In a robot sweeper's brush drive, a plastic pulley turns on the gearbox cover, and this is the axle it is pressed onto. The cover gives it a plain greased bore of 2.15 mm, 5.4 mm long, and the pulley sits above that with a blind bore of 1.94 mm, 5.8 mm deep. Measured from the bore's lower end, the pulley's underside is at 5.6 mm and its band pulls sideways at 10.2 mm, with no more than 2 N. The pin goes in from below, turns with the pulley at about 540 rpm and must keep it from lifting off. Under the bore, the rim of a turning gear lies 1.6 mm below its lower end, and its own end play lets it rise by 0.2 mm. Quantity: 200,000 a year.

A pin with one head suits cold heading: wire in, one blow, no chips, and at 200,000 a year that beats turning. Low-carbon C10C steel forms easily and is far stronger than needed. The band pulls 4.8 mm outside the bearing, so 2 N gives 9.6 N mm, or 12 MPa in a 2 mm shank.

The head is 3.6 mm across and 0.8 mm thick, which with 0.2 mm of play leaves 0.6 mm to the gear below, or 0.4 mm when the pulley rests on the cover, and still 0.2 mm if the gear has risen as well. It bears on the cover from below, so pin and pulley cannot lift out. The shank is 11.6 mm long: 0.2 mm of play under the bore, 5.4 mm in it, 0.2 mm above and 5.8 mm in the pulley. The pulley is pressed until the pin meets its blind floor, and that length sets the end play. A 0.2 mm chamfer leads the tip into the bore.

CAD program (CadQuery, mm):

```python
"""Pulley pin, head down. z = 0 is the head's upper face, 0.2 mm below the lower end of the cover's bore."""

import cadquery as cq

SHAFT_D = 2
SHAFT_CHAMFER = 0.2
COLLAR_D = 3.6
COLLAR_T = 0.8
PLATE_Z = 26
END_PLAY = 0.2
PULLEY_SHAFT_L = 23
TWIN_BOSS_Z = 37.8
PULLEY_SHAFT_Z = PLATE_Z + END_PLAY
PULLEY_FLOOR_Z = PULLEY_SHAFT_Z + PULLEY_SHAFT_L

shaft = (
    cq.Workplane("XY")
    .workplane(offset=-COLLAR_T)
    .circle(COLLAR_D / 2)
    .extrude(COLLAR_T)
    .faces(">Z")
    .workplane()
    .circle(SHAFT_D / 2)
    .extrude(PULLEY_FLOOR_Z - TWIN_BOSS_Z + END_PLAY)
    .faces(">Z")
    .edges()
    .chamfer(SHAFT_CHAMFER)
)

result = shaft
```
